In a small servo's train, this gear takes the drive from an acetal pinion and passes it, slower, to the acetal output wheel. Both turn on one axis, 3.9 mm away toward −x. It spins on a fixed 0.6 mm steel pin. Heights start at the top of the gear below it on that pin.

- Driving pinion: 9 teeth, module 0.2, 22.5°, shift +0.3, tip radius 1.16, root 0.686; height −0.05 to 1.05. The wheel under it ends at −0.05.
- Output wheel: 30 teeth, module 0.2, 22.5°, shift −0.4, tip radius 3.17, root 2.69; height 1.15 to 3.45.
- Cover: seat at 3.70. Free radius 3.3 up to 1.85, then 1.65.

Draw it with a gap of the driving pinion and a tooth of the output wheel on the line of centres. At stall it carries 2.7 mN m; unloaded it turns at 847 rpm. Greased, dry. Volume: 200,000 a year.

Both meshes share 3.9 mm centres, so the teeth follow: 39 − 9 = 30 on the wheel, 39 − 30 = 9 on the pinion. One moulding carries both. It is PA6, because both partners are acetal.

The wheel must pass between two others. At 0.85 mm thick it leaves 0.15 mm below and 0.2 mm above. The whole gear is 3.5 mm long, with 0.1 mm of end play at each face. Its pinion covers the output wheel's full 2.3 mm, where the tooth force is highest: 2.7 mN m / 0.9 mm = 3.0 N.

Tip radii of 3.17 and 1.17 mm leave 0.04 mm to the partners' roots. The bore is 0.64 mm, free on the pin, with 0.37 mm of plastic under the pinion's roots.

Three gates feed the wheel's underside evenly. They sit in wells 0.3 mm deep, so their scars can't rub on the wheel below.

The part in FreeCAD (millimetres):

```python
"""Third gear. z = 0 is its underside, which lies at height 0.1 in the brief."""

import math
import FreeCAD as App
import Part
from FreeCAD import Vector

LEAD_IN = 0.1
STAGES = [(0.15, 9, 41), (0.15, 10, 42), (0.2, 9, 30), (0.2, 9, 30)]
TOOTH_FORMS = [(20, 0.45, 0.97, 1.3), (20, 0.45, 1, 1.45), (22.5, 0.3, 1, 1.17), (22.5, 0.4, 0.95, 1.25)]
TIP_CLEARANCE, ROOT_ROUND, BACKLASH = 0.2, 0.42, 0.15  # in modules
FLANK_SHARES = (0, 0.15, 0.3, 0.65, 1)  # the ends and middles of a flank's two arcs, as shares of its height
WHEEL_SIDES = (180, 180, 0, 180)  # where each pinion finds its wheel, in degrees from +x
THIRD_FACE = 0.85
THIRD_L = 3.5
BORE_PLAY = 0.04
GATES, GATE_R, GATE_WELL_D, GATE_WELL_DEPTH = 3, 1.8, 0.9, 0.3  # wells keep the gate scars off the wheel below
PIN_D = 0.6


def polar(radius, angle):
    return Vector(radius * math.cos(angle), radius * math.sin(angle), 0)


def involute_outline(module, count, pressure_angle, shift, addendum, dedendum, thinning=0, turn=0):
    """A spur gear with round roots and a tooth on +x, turned by so many pitches. Each flank follows the involute in arcs, as the wire cuts its mould."""
    alpha = math.radians(pressure_angle)
    pitch_r = module * count / 2
    base_r = pitch_r * math.cos(alpha)
    tip_r, root_r = pitch_r + module * (addendum + shift), pitch_r - module * (dedendum - shift)
    foot_r = root_r + module * ROOT_ROUND
    start_r = max(base_r, foot_r)

    def half_angle(r):
        phi = math.acos(min(1, base_r / r))
        return (math.pi / 2 + 2 * shift * math.tan(alpha) - thinning) / count + math.tan(alpha) - alpha - math.tan(phi) + phi

    radii = [start_r + (tip_r - start_r) * share for share in FLANK_SHARES]
    step = 2 * math.pi / count
    rise = [polar(r, -half_angle(r)) for r in radii]
    fall = [polar(r, half_angle(r)) for r in reversed(radii)]
    tooth = []
    if foot_r < base_r:
        tooth.append(Part.LineSegment(polar(foot_r, -half_angle(foot_r)), rise[0]))
    tooth += [
        Part.Arc(*rise[:3]),
        Part.Arc(*rise[2:]),
        Part.Arc(rise[-1], polar(tip_r, 0), fall[0]),
        Part.Arc(*fall[:3]),
        Part.Arc(*fall[2:]),
    ]
    if foot_r < base_r:
        tooth.append(Part.LineSegment(fall[-1], polar(foot_r, half_angle(foot_r))))
    tooth.append(Part.Arc(polar(foot_r, half_angle(foot_r)), polar(root_r, step / 2), polar(foot_r, step - half_angle(foot_r))))
    edges = [curve.toShape().rotated(Vector(0, 0, 0), Vector(0, 0, 1), (k + turn) * 360 / count) for k in range(count) for curve in tooth]
    return Part.Face(Part.Wire(edges))


def wheel_outline(stage):
    (module, _, count), (pressure_angle, shift, pinion_addendum, addendum) = STAGES[stage], TOOTH_FORMS[stage]
    return involute_outline(module, count, pressure_angle, -shift, addendum, pinion_addendum + TIP_CLEARANCE, thinning=BACKLASH)


def pinion_outline(stage):
    """A gap of each pinion faces a tooth of its wheel."""
    (module, count, _), (pressure_angle, shift, addendum, wheel_addendum) = STAGES[stage], TOOTH_FORMS[stage]
    return involute_outline(module, count, pressure_angle, shift, addendum, wheel_addendum + TIP_CLEARANCE, turn=count * WHEEL_SIDES[stage] / 360 + 0.5)


stage = 2
face = THIRD_FACE
length = THIRD_L
shaft_d = PIN_D

# The wheel of one stage under the pinion of the next
wheel = wheel_outline(stage).extrude(Vector(0, 0, face))
pinion = pinion_outline(stage + 1).translated(Vector(0, 0, face)).extrude(Vector(0, 0, length - face))
gear = wheel.fuse(pinion).removeSplitter()
bore_r = (shaft_d + BORE_PLAY) / 2
gear = gear.cut(Part.makeCylinder(bore_r, length))
gear = gear.cut(Part.makeCone(bore_r + LEAD_IN / 2, bore_r, LEAD_IN))
for k in range(GATES):
    gear = gear.cut(Part.makeCylinder(GATE_WELL_D / 2, GATE_WELL_DEPTH, polar(GATE_R, 2 * math.pi * k / GATES)))

result = gear
Part.show(result)
```
